- Closes the gap round one heating strip where it stands up through the deck of a nucleic acid extractor. Spilt reagent must stay on the deck, to be wiped up.
- Strip: 8 x 74 mm in plan, corner radius 2.2 mm. Its sides are plain from deck level to 6 mm above.
- Deck: flat stainless sheet. Its opening leaves 0.5 mm all round the strip.
- The strip floats 0.5 mm up and down and is pushed up with only about 2 N. The part may take 1 N of that at most.
- The strip reaches 105 °C. The deck is wiped with 70% ethanol and irradiated with UVC.
- Room, from the strip's middle and the deck's top: 9.5 mm to each side, 43 mm to each end, 4.5 mm high. Beyond 40 mm lengthwise only 2.5 mm of height is free.
- 1,200 a year, four to an instrument.

The strip moves, so a lip rubbing on it would leak or hold it back. I bond the seal to both sides instead and let a thin web between them bend.

A foot 1.3 mm wide is glued to the deck. From it a 0.5 mm wall rises to 2 mm, which stays under the 2.5 mm limit at the ends. A 0.5 mm web then spans 2.1 mm to a collar, 1.1 mm high, that is glued to the strip. I estimate 0.8 N at the ends of the travel, still to be tested.

The opening is 7.8 x 73.8 mm, 0.1 mm tight on each side, so the collar touches all round while its adhesive cures. The strip must be held in the middle of its travel meanwhile. Left to its springs it would cure at the top, and the web would then bend 1 mm at the bottom and take about 1.6 N.

Silicone stands 105 °C, ethanol and ultraviolet, and at 30 Shore A, about 1.1 MPa, is soft enough for the web. The common 50 Shore A is about twice as stiff and would take about 1.7 N, so the hardness must be ordered. The outside steps inward toward the top and the hollow opens downward, so the part leaves a plain two-part mould without undercuts.

The model, in build123d:

```python
"""Gasket. The origin is in the strip's middle, 102 mm below the deck's top; the strip runs along Y."""

from build123d import *

DECK = 102
PITCH = 9
STRIP_W = 8
STRIP_L = 74
STRIP_R = 2.2
GASKET_STEPS, WEB_T = ((4, 0.6), (3.2, 2), (0.6, 2.6)), 0.5
CUT = Mode.SUBTRACT


def outline(*points):
    """A polygon whose corners (x, y, radius) are rounded."""
    with BuildSketch() as sketch:
        Polygon(*[p[:2] for p in points], align=None)
        for x, y, radius in (p for p in points if len(p) > 2):
            fillet(sketch.vertices().sort_by_distance((x, y, 0))[0], radius)
    return sketch.face()


def prism(face, axis, span, mode=Mode.ADD):
    """Extrudes an outline in y, z along X; in x, z along Y; in x, y along Z."""
    plane, way = {"X": (Plane.YZ, Vector(1, 0, 0)), "Y": (Plane.XZ, Vector(0, 1, 0)), "Z": (Plane.XY, Vector(0, 0, 1))}[axis]
    extrude(Pos(way * span[0]) * (plane * face), span[1] - span[0], dir=way, mode=mode)


def rounded(us, vs, radius):
    return outline((us[0], vs[0], radius), (us[1], vs[0], radius), (us[1], vs[1], radius), (us[0], vs[1], radius))


def bank_plan(count, grow=0):
    """The outline round so many strips side by side."""
    half_w, half_l = (STRIP_W + (count - 1) * PITCH) / 2 + grow, STRIP_L / 2 + grow
    return rounded((-half_w, half_w), (-half_l, half_l), STRIP_R + grow)


def gasket_outside(count):
    """Foot, wall and collar, before the underside and the strips' openings are cut."""
    with BuildPart() as p:
        for out, high in GASKET_STEPS:
            prism(bank_plan(count, out), "Z", (DECK, DECK + high))
        fillet(p.faces().filter_by(Axis.Z).sort_by(Axis.Z)[2].outer_wire().edges(), 0.4)
    return p.part


count = 1

_, (out, high), (_, top) = GASKET_STEPS
with BuildPart() as p:
    add(gasket_outside(count))
    prism(bank_plan(count, out - WEB_T), "Z", (DECK, DECK + high - WEB_T), CUT)
    for k in range(count):
        prism(Pos((k - (count - 1) / 2) * PITCH, 0) * bank_plan(1, -0.1), "Z", (DECK, DECK + top), CUT)

result = p.part
```
